A palletizing robot is carried by fork truck on four pockets beside its cast pedestal. This part ties one pocket to the pedestal's foot.

Datum: the pocket's centre line, at the level of the foot's top face. The pocket is a steel tube 200 mm wide and 160 mm long in the direction of the fork, and it stands on this part. The foot's edge lies 91 mm inward of the datum. The foot has two M12 threads 130 mm inward, 40 mm to either side of the pocket's middle. The body of the casting begins 160 mm inward.

The machine weighs 1,600 kg. Count on only two of the four pockets carrying it, which is 7.8 kN upwards on each. Indoor use, painted surroundings. 600 a year.

The pocket hangs outside the foot, so the part is a short cantilever pulled upwards. A flat plate does this, laser-cut from 15 mm S355.

At the screw line the moment is 7.8 kN x 130 mm = 1.0 kN m. The two 13.5 mm holes leave 133 mm of the 160 mm width, so the stress is about 205 MPa. In 10 mm plate it would be 460 MPa, above the yield point.

The plate runs 22 mm past the screws, to 152 mm, and this heel presses on the foot. The screws then pull 7.8 x 152 / 22 = 54 kN together, or 27 kN each, which M12 screws of class 8.8 hold.

On the other side it ends at 105 mm, 5 mm beyond the pocket, which leaves a ledge for a fillet weld. Its width equals the pocket's length. The corners are rounded to 5 mm.

The part in OpenSCAD (millimetres):

```openscad
// Fork plate.

$fn = 96;

eps = 0.01;

clear_12 = 13.5;
pocket_l = 160;
fork_plate = [-105, 152];
fork_t = 15;
fork_screws = [for (y = [-40, 40]) [130, y]];
corner_r = 5;

module rounded_rectangle(size, r) {
    offset(r) offset(delta = -r) square(size, center = true);
}

module circles(d, points = [[0, 0]]) {
    for (p = points) translate(p) circle(d = d);
}

difference() {
    linear_extrude(fork_t)
        translate([(fork_plate[0] + fork_plate[1]) / 2, 0])
            rounded_rectangle([fork_plate[1] - fork_plate[0], pocket_l], corner_r);
    translate([0, 0, -eps])
        linear_extrude(fork_t + 2 * eps)
            circles(clear_12, fork_screws);
}
```
